- Bearing between a fixed steel pad and a fork that swivels on it, slowly and by no more than 8° each way.
- Datum: the pad's top face, 75 mm square. A 15.95 mm spigot rises 7.8 mm from it.
- The fork's floor is 4 mm steel with a 20 mm hole, and must run 2 mm above the pad.
- A loose washer lies on the fork's floor and must not be carried by this part.
- Load: 785 N rated and 2,160 N peak sideways, plus the actuator's weight and tipping from a thrust line 42 mm above the middle of the fork's floor.
- Dry room, seldom greased. Yearly need: 300.

One piece can take both the side force and the weight: a short hub in the fork and a flange under it. Phosphor bronze bears slow swinging with little grease and is stiff enough for a 2 mm flange.

The flange is 50 mm across, so a tipping fork leans on a 25 mm radius. The hub measures 20.06 mm for a press fit in the fork's hole, and a taper starts it. It is 3.7 mm long, 0.3 mm less than the fork's thickness, so the washer above rests on steel.

The press fit closes the bore by about 0.05 mm, so it is reamed to 16 mm only after the hub is in the fork, which leaves 0.05 mm of play. It bears over 5.2 mm behind its lead-in, so the peak gives 2,160 / (16 × 5.2) = 26 MPa and the rated force 9 MPa. Turning from bar suits 300 pieces.

CAD program (FreeCAD, mm):

```python
"""Thrust bush. Z = 0 is the flange's upper face, which carries the fork, 2 mm above the pad's top face."""

import FreeCAD as App
import Part
from FreeCAD import Vector

STEEL_T = 4
THRUST_D = 50
THRUST_T = 2
THRUST_HUB = 20
SPIGOT_D = 16
END_FLOAT = 0.3


def half_section(outside, inside):
    points = [Vector(d / 2, 0, z) for d, z in [*outside, *inside[::-1]]]
    return Part.Face(Part.makePolygon([*points, points[0]]))


THRUST_HUB_L = STEEL_T - END_FLOAT
THRUST_BUSH = (
    [(THRUST_D, -THRUST_T), (THRUST_D, 0), (THRUST_HUB + 0.06, 0), (THRUST_HUB + 0.06, THRUST_HUB_L - 0.4), (THRUST_HUB - 0.7, THRUST_HUB_L)],
    [(SPIGOT_D + 1, -THRUST_T), (SPIGOT_D, 0.5 - THRUST_T), (SPIGOT_D, THRUST_HUB_L)])

result = half_section(*THRUST_BUSH).revolve(Vector(0, 0, 0), Vector(0, 0, 1), 360)
Part.show(result)
```
